A technician hooks one finger into this part and pulls straight back, with up to 30 N, to unlatch and withdraw a transceiver plug from a crowded panel. It acts on a steel bridge 0.5 mm thick, 10 long and 17.15 wide between its side cheeks; taking the bridge's front lower edge as origin, with x towards the finger, two tongues 3 wide slope down at 45° from that edge at y = ±6, the plug's top lies 0.95 below, and a step of the plug at x = −1.7 must stop the part when springs push it forward with 5 N. The finger's opening must start beyond x = 60, and everything must end before x = 110 and stay within 18.35 of width, in air up to 70 °C, for 200,000 plugs a year.

A flexible strap can follow a finger without a hinge, so the tab is PA6 V0, injection moulded straight onto the bridge and its tongues. No separate fastening is needed.

- A bar 1.7 long fills the space ahead of the bridge. When pulled, it bears on the bridge's front edge; when released, it meets the plug's step.
- A plate 0.8 thick runs under the bridge and leaves 0.15 over the plug.
- The strap is 10 x 0.8, so 30 N gives 30/8 = 4 MPa. It flares to 15.5 at the root.
- The loop is 18.2 wide outside and 16 inside. Its hole starts at x = 68.8, and the tab ends at 91.3.
- The loop's sides are about 1.1 x 2.3, or 6 MPa when a finger fills the loop. A narrow hook would bend the rim much harder.
- The far end is 2.4 deep, only 0.1 more than the sides, so it gives the finger hardly more to bear on.

CAD program (CadQuery, mm):

```python
"""Pull tab. Moulded on the steel bridge: a bar ahead of it, a plate under it, the strap and the finger loop."""

import math
import cadquery as cq

WIDTH = 18.35
HALF = WIDTH / 2
LENGTH = 72.7
BAR_X = 61
BRIDGE_X = 62.7
PLAY = 0.1
PAST = 1
SHEET = 0.5
BEND_R = 0.5
ARM_Y = HALF - PLAY - SHEET / 2
INNER_Y = ARM_Y - SHEET / 2
TONGUE_Y, TONGUE_W, TONGUE_X, TONGUE_L, TONGUE_ANGLE = 6, 3, BRIDGE_X - 0.35, 0.85, 45
STRAP_T, STRAP_W, ROOT_W, FLARE_L = 0.8, 10, 15.5, 8
SPREAD_L, SPREAD_END = 12, (2, 6.6)  # the strap spreads into the loop, ahead of its neck's centre
TAB_L, LOOP_R, NECK_R, LOOP_SPAN = 154 - BRIDGE_X, 9.1, 7.2, 7.3
RIM_W, RIM_UP, RIM_DOWN, GRIP_DOWN, GRIP_L, RIM_DRAFT = 1.1, 1, 0.5, 1.4, 14, 2


def tongue():
    """A tongue slopes down from the bridge's front edge; the pull tab is moulded round it."""
    angle = math.radians(TONGUE_ANGLE)
    c, s = math.cos(angle), math.sin(angle)
    setback = (BEND_R + SHEET / 2) * math.tan(angle / 2)
    bend_x, leg = TONGUE_X - BRIDGE_X + setback, TONGUE_L - setback
    return (
        cq.Workplane("XZ", origin=(0, TONGUE_Y, 0))
        .moveTo(PAST, 0)
        .lineTo(bend_x, 0)
        .tangentArcPoint((bend_x - BEND_R * s, BEND_R * (c - 1)), relative=False)
        .line(-leg * c, -leg * s)
        .line(-SHEET * s, SHEET * c)
        .line(leg * c, leg * s)
        .tangentArcPoint((bend_x, SHEET), relative=False)
        .lineTo(PAST, SHEET)
        .close()
        .extrude(TONGUE_W / 2, both=True)
    )


def loop_outline(inset=0):
    near, far = NECK_R - inset, LOOP_R - inset
    near_x, far_x = TAB_L - LOOP_R - LOOP_SPAN, TAB_L - LOOP_R
    slant = math.asin((LOOP_R - NECK_R) / LOOP_SPAN)
    c, s = math.cos(slant), math.sin(slant)
    return (
        cq.Workplane("XY")
        .moveTo(near_x - near * s, near * c)
        .threePointArc((near_x - near, 0), (near_x - near * s, -near * c))
        .lineTo(far_x - far * s, -far * c)
        .threePointArc((far_x + far, 0), (far_x - far * s, far * c))
        .close()
    )


def finger_hole():
    up = loop_outline(RIM_W).extrude(RIM_UP + PAST, taper=-RIM_DRAFT)
    down = loop_outline(RIM_W).extrude(-GRIP_DOWN - PAST, taper=-RIM_DRAFT)
    return up.union(down)


inner, root, neck = INNER_Y, LENGTH - BRIDGE_X, TAB_L - LOOP_R - LOOP_SPAN

low, grip_low = -STRAP_T - RIM_DOWN, -STRAP_T - GRIP_DOWN + PLAY
underside = (
    cq.Workplane("XZ")
    .polyline([(0, low), (TAB_L - GRIP_L, low), (TAB_L, grip_low), (0, grip_low)])
    .close()
    .extrude(HALF + PAST, both=True)
)
rim = (
    loop_outline()
    .extrude(RIM_UP, taper=RIM_DRAFT)
    .union(loop_outline().extrude(-GRIP_DOWN, taper=RIM_DRAFT))
    .cut(underside)
)

plate = (
    cq.Workplane("XY", origin=(0, 0, -STRAP_T))
    .moveTo(neck - SPREAD_L, 0)
    .lineTo(neck - SPREAD_L, STRAP_W / 2)
    .lineTo(root + FLARE_L, STRAP_W / 2)
    .tangentArcPoint((root, ROOT_W / 2), relative=False)
    .lineTo(root, inner)
    .lineTo(0, inner)
    .lineTo(0, 0)
    .close()
    .extrude(STRAP_T)
    .edges(">Y and >Z")
    .fillet(BEND_R)
)
spread = (
    cq.Workplane("XY", origin=(0, 0, -STRAP_T))
    .moveTo(root + FLARE_L, 0)
    .lineTo(root + FLARE_L, STRAP_W / 2)
    .lineTo(neck - SPREAD_L, STRAP_W / 2)
    .tangentArcPoint((neck - SPREAD_END[0], SPREAD_END[1]), relative=False)
    .lineTo(neck - SPREAD_END[0], 0)
    .close()
    .extrude(STRAP_T)
)
strap = plate.union(spread)

bar = (
    cq.Workplane("XY")
    .box(BRIDGE_X - BAR_X, 2 * inner, STRAP_T + SHEET, centered=(False, True, False))
    .translate((BAR_X - BRIDGE_X, 0, -STRAP_T))
    .edges("|X and >Z")
    .fillet(BEND_R)
)

tab = (
    strap.union(strap.mirror("XZ"))
    .union(bar)
    .union(rim)
    .cut(finger_hole())
    .cut(tongue())
    .cut(tongue().mirror("XZ"))
)

result = tab
```
